We store vacuum, down to -72 kPa, inside a lifter's welded frame of 50 mm square tube with a 2.5 mm wall. Hose fittings and a drain plug need a G1/4 connection into that space; their threads are up to 8 mm long. Each connection is welded into a 24 mm hole in one wall. The hose ports must finish level with the tube's outside, while the drain must finish level with its inside so that no water stays behind. One design should serve all three places, 900 pieces a year.

The wall is thinner than two turns of a G1/4 thread, so it needs a thick ring welded in. I turn it from S235 bar, 23.8 mm in diameter and 12 mm long, with the thread right through. That takes an 8 mm fitting with 4 mm to spare and leaves about 5 mm of steel round the thread.

A plain cylinder can be set at any depth in the hole. The hose ports sink in until the outer end is level with the tube; the drain stands out, its inner end level with the inside wall.

The 2 mm chamfer on the outer end makes room for the seam where the boss sits flush. G1/4 is tapped after welding, to keep the thread round and tight.

CAD program (OpenSCAD, mm):

```openscad
// Port boss.

$fn = 96;

G14 = 13.157;
PORT_BOSS_D = 24;
PORT_BOSS_L = 12;
BOSS_PLAY = 0.2;
WELD_CHAMFER = 2;  // the seam is dressed flush at the hose ports
eps = 0.01;

module rod(d, z0, z1) {
    translate([0, 0, min(z0, z1)])
        cylinder(d = d, h = abs(z1 - z0));
}

module boss() {
    d = PORT_BOSS_D - BOSS_PLAY;
    r = d / 2;
    rotate_extrude()
        polygon([
            [0, -PORT_BOSS_L],
            [r, -PORT_BOSS_L],
            [r, -WELD_CHAMFER],
            [r - WELD_CHAMFER, 0],
            [0, 0]
        ]);
}

difference() {
    boss();
    rod(G14, -PORT_BOSS_L - eps, eps);
}
```
